Job: the dark lower band of a robot's left shoulder. It hides the joint and holds a white cap and a round badge. It moves with the arm as that lifts sideways. Origin: the shoulder centre.

Neighbours:
- Link: front face 34.5 ahead, M4 threads at ±23 sideways, 33 below. This is the only fixing.
- White cap over it: outside 69 outboard, 93 ahead and 103 behind, 2.5 thick. It mustn't rub. It is held by one tapping screw in front and one behind, each 46 inboard and 12 below.
- Badge: 46 mm disc, glued on, facing forward; centre 78 inboard and 55 below, its back 91 ahead.
- Drive inside: 37 mm radius, reaching 66 behind.
- The shoulder's bracket comes in from the inboard side and swings up through 60° as the arm lifts.
- The upper arm's cover turns below, its top 82 down.

Handling loads only. Two a year, gloss black.

The band has to wrap the front, outside and back of the shoulder, but the bracket needs the inboard side and the top. I therefore leave it open inboard, above and below. It runs from 96 mm inboard round the outside, and from 22 mm above the centre down to 72 mm below, 10 mm above the turning arm. Only the badge's rim reaches further inboard and down, in front of the arm.

Such a curved strip, twice a year, is printed in PA12 powder and painted. The wall is 2.5 mm, and its outside lies 3.5 mm inside the cap's, which leaves 1 mm of air under the cap.

Two hollow pillars reach from the front wall back to the link, about 45 and 55 mm long. M4 × 10 screws sit at their far ends and clamp 3 mm of plastic.

Small bosses in front and behind take the cap's tapping screws. The badge sits in a 46.4 mm recess within a 64 mm round rim, which is solid behind it, so that the glue has a flat seat.

The model, in CadQuery:

```python
"""Left shoulder skirt."""

import math
import cadquery as cq

PLATE = 8
LINK_FRONT = -26.5
WALL = 2.5
PANEL_GAP = 1
UNDER = WALL + PANEL_GAP  # a black shell lies this far under its white panels
DOME_SKIN = ((-104, -150, 56, -88, 96, 2.6, 0), (-70, -154, 65, -92, 101, 2.6, 0), (-42, -154, 69, -93, 103, 2.6, 0), (95, -140, 69, -92, 103, 2.5, 0))
DOME_TOP = 121
SKIRT_OUTLINE = ((-96, -72), (-40, -72), (10, -56), (90, -52), (90, 22), (-96, 22))
DISC_AT, SHOULDER_DISC_D, DISC_RIM_D, DISC_FACE = (-78, -55), 46, 64, -93
Y = cq.Vector(0, 1, 0)

BOLT_SPOTS = [(x, -33) for x in (-23, 23)]
BOLT_CLEARANCE, BOLT_WELL, BOLT_GRIP = 4.5, 7.5, 3  # M4x10 cap screws
STUD_LENGTH, STUD_PILOT = 9.5, 2.3  # 2.9 mm tapping screws


def running(steps):
    """The distance from the start to each end of the steps."""
    totals = [0]
    for step in steps:
        totals.append(totals[-1] + step)
    return totals


def span_at(marks, s):
    """The index of the last mark that is not past s."""
    return sum(mark <= s for mark in marks) - 1


def section(z, x0, x1, y0, y1, n, mid):
    """One row's outline: two super-elliptic arcs that meet on the widest line."""
    x, half, arcs = (x0 + x1) / 2, (x1 - x0) / 2, []
    for depth in (y1 - mid, y0 - mid):
        turns = [k * math.pi / 200 for k in range(201)]
        fine = [cq.Vector(x + half * math.copysign(abs(math.cos(t)) ** (2 / n), math.cos(t)), mid + depth * round(math.sin(t), 12) ** (2 / n), z) for t in turns]
        run = running((b - a).Length for a, b in zip(fine, fine[1:]))
        spots = [(span_at(run, s := run[-1] * k / 12), s) for k in range(1, 12)]
        points = [fine[0], *(fine[i] + (fine[i + 1] - fine[i]) * ((s - run[i]) / (run[i + 1] - run[i])) for i, s in spots), fine[-1]]
        ways = [Y * math.copysign(run[-1] / 12, way * depth) for way in (1, -1)]
        arcs.append(cq.Edge.makeSpline(points, tangents=ways, parameters=list(range(13)), scale=False))
    return cq.Wire.assembleEdges(arcs)


def rounded_end(row, depth):
    """Rows that close the top as a dome of that depth, from the tip down."""
    z, x0, x1, y0, y1, n, mid = row
    x, rows = (x0 + x1) / 2, []
    for f in (0.12, 0.2, 0.3, 0.4, 0.5, 0.6, 0.7, 0.8, 0.87, 0.93, 0.97, 0.99, 1):
        rows.append((z - depth * (1 - math.sqrt(1 - f * f)), x + (x0 - x) * f, x + (x1 - x) * f, mid + (y0 - mid) * f, mid + (y1 - mid) * f, n, mid))
    return rows


def evened(rows, count):
    """Rows at even steps, on curves that pass through the given ones without overshoot."""
    steps = [math.hypot(b[0] - a[0], max(abs(v - u) for u, v in zip(a[1:5], b[1:5]))) for a, b in zip(rows, rows[1:])]
    rates = [[(v - u) / h for u, v in zip(a, b)] for a, b, h in zip(rows, rows[1:], steps)]
    slopes = [rates[0], *([2 * p * q / (p + q) if p * q > 0 else 0 for p, q in zip(a, b)] for a, b in zip(rates, rates[1:])), rates[-1]]
    starts, even = running(steps), []
    for i in range(count):
        s = i * starts[-1] / (count - 1)
        k = min(span_at(starts, s), len(steps) - 1)
        t, h = (s - starts[k]) / steps[k], steps[k]
        even.append([(1 + 2 * t) * (1 - t) ** 2 * a + t * (1 - t) ** 2 * h * p + t * t * (3 - 2 * t) * b + t * t * (t - 1) * h * q for a, b, p, q in zip(rows[k], rows[k + 1], slopes[k], slopes[k + 1])])
    return even


def dome_skin(inset):
    """The solid through the dome's rows, less the inset all round; the further in, the further it runs past the open bottom."""
    rows = DOME_SKIN

    def slope(k, i):
        a, b = rows[max(k - 1, 0)], rows[min(k + 1, len(rows) - 1)]
        return (b[i] - a[i]) / (b[0] - a[0])

    laid = [(r[0], *(r[i] + inset * math.hypot(1, slope(k, i)) * (1 if i % 2 else -1) for i in range(1, 5)), *r[5:]) for k, r in enumerate(rows)]
    bottom, *middle, top = laid
    bottom = (bottom[0] - 0.2 * inset, *bottom[1:])
    top = (top[0] - inset, *top[1:])
    laid = [bottom, *middle, *reversed(rounded_end(top, DOME_TOP - inset))]
    return cq.Solid.makeLoft([section(*row) for row in evened(laid, 24)])


def stud_plane(body, point, way):
    """The seat of a panel's tapping screw, square to the body's surface where the point is seen from that way."""
    line = cq.Edge.makeLine(point, point + way * 200)
    hit = max((v.Center() for v in line.intersect(body).Vertices()), key=lambda p: p.dot(way))
    spot = cq.Vertex.makeVertex(*hit.toTuple())
    normal = min(body.Faces(), key=lambda f: f.distance(spot)).normalAt(hit)
    return cq.Plane(hit + normal * (PANEL_GAP / 2), normal=normal)


def make_left_shoulder_skirt():
    dome = dome_skin(UNDER)
    head_y = LINK_FRONT - PLATE - BOLT_GRIP
    bolt_seat = cq.Workplane("XZ", origin=(0, head_y + BOLT_GRIP, 0)).pushPoints(BOLT_SPOTS)
    bolt_heads = cq.Workplane("XZ", origin=(0, head_y, 0)).pushPoints(BOLT_SPOTS)

    # The shell, with pillars that stand on what its screws go into
    posts = bolt_seat.circle((BOLT_WELL + 4) / 2).extrude(150 + BOLT_GRIP)
    hollow = cq.Workplane(obj=dome_skin(UNDER + WALL)).cut(posts)
    border = cq.Workplane("XZ").polyline(SKIRT_OUTLINE).close().extrude(120, both=True).edges("|Y").fillet(8)
    skirt = cq.Workplane(obj=dome).cut(hollow).intersect(border)

    # The rim and seat of the shoulder disc
    disc_y = DISC_FACE + 2
    rim = (
        cq.Workplane("XZ", origin=(DISC_AT[0], disc_y + 8, DISC_AT[1]))
        .circle(DISC_RIM_D / 2)
        .extrude(11)
        .faces("<Y")
        .edges()
        .chamfer(3)
    )
    seat = cq.Workplane("XZ", origin=(DISC_AT[0], disc_y, DISC_AT[1])).circle((SHOULDER_DISC_D + 0.4) / 2).extrude(5)
    skirt = skirt.union(rim).cut(seat)

    # Clearance holes, with their counterbores
    skirt = skirt.cut(bolt_seat.circle(BOLT_CLEARANCE / 2).extrude(BOLT_GRIP))
    skirt = skirt.cut(bolt_heads.circle(BOLT_WELL / 2).extrude(100))

    # Bosses and pilot holes for the tapping screws
    grip = WALL - PANEL_GAP / 2
    planes = [stud_plane(dome, cq.Vector(-46, 0, -12), way) for way in (Y * -1, Y)]
    for plane in planes:
        skirt = skirt.union(cq.Workplane(plane).circle(4).extrude(-(STUD_LENGTH + 3 - grip)))
    for plane in planes:
        skirt = skirt.cut(cq.Workplane(plane).circle(STUD_PILOT / 2).extrude(-(STUD_LENGTH + 1.5 - grip)))
    return skirt


result = make_left_shoulder_skirt()
```
